Inside a conveyor's end roller, two 6204 ball bearings sit on a fixed 20 mm axle. Something has to keep their inner rings from sliding toward each other.

The facing sides of the inner rings are 477.6 mm apart. Each ring has a 20 mm bore and is 28.6 mm across its shoulder. The roller's end caps turn round the axle with a 40 mm bore, and whatever you design stands still inside them. It must slip over the axle by hand during assembly.

The belt's pull goes through the bearings into the axle, so only light end thrust reaches this piece. The bearings are sealed, but damp gets into the roller. We need 300 a year.

A plain tube over the axle does this. Stock of 25 x 2 mm has a bore of 21, so it slides over the 20 mm axle with 1 mm to spare. Its end face lies between 21 and 25 mm, inside the 28.6 mm shoulder, so it touches the inner ring only and stays clear of seal and outer ring. The turning caps pass 7.5 mm outside it.

I saw it to 477.4 mm. The 0.2 mm of play means that the sleeve never forces the rings apart and loads the balls sideways, as long as the cut stays under 477.6 mm. The general tolerance at this length, ±0.8 mm, would not ensure that, so the drawing must say 477.4 +0.1/−0.2 mm, with the burrs off. A cold saw with a fixed stop holds this, and the play is then 0.1 to 0.4 mm.

The thrust is light, so S235 will do, plated against the damp. There are no shoulders or holes; a turned spacer would cost more and do nothing extra.

The model, in build123d:

```python
"""Nose sleeve. Keeps the bearings' inner rings apart"""

from build123d import *

NOSE_HALF = 252.8
NOSE_BEARING_W = 14
NOSE_SLEEVE_D, NOSE_SLEEVE_WALL, NOSE_SLEEVE_HALF = 25, 2, NOSE_HALF - NOSE_BEARING_W - 0.1
d = NOSE_SLEEVE_D
length = 2 * NOSE_SLEEVE_HALF
bore = NOSE_SLEEVE_D - 2 * NOSE_SLEEVE_WALL

with BuildPart() as bar:
    with BuildSketch():
        Circle(d / 2)
        if bore:
            Circle(bore / 2, mode=Mode.SUBTRACT)
    extrude(amount=length)

result = bar.part
```
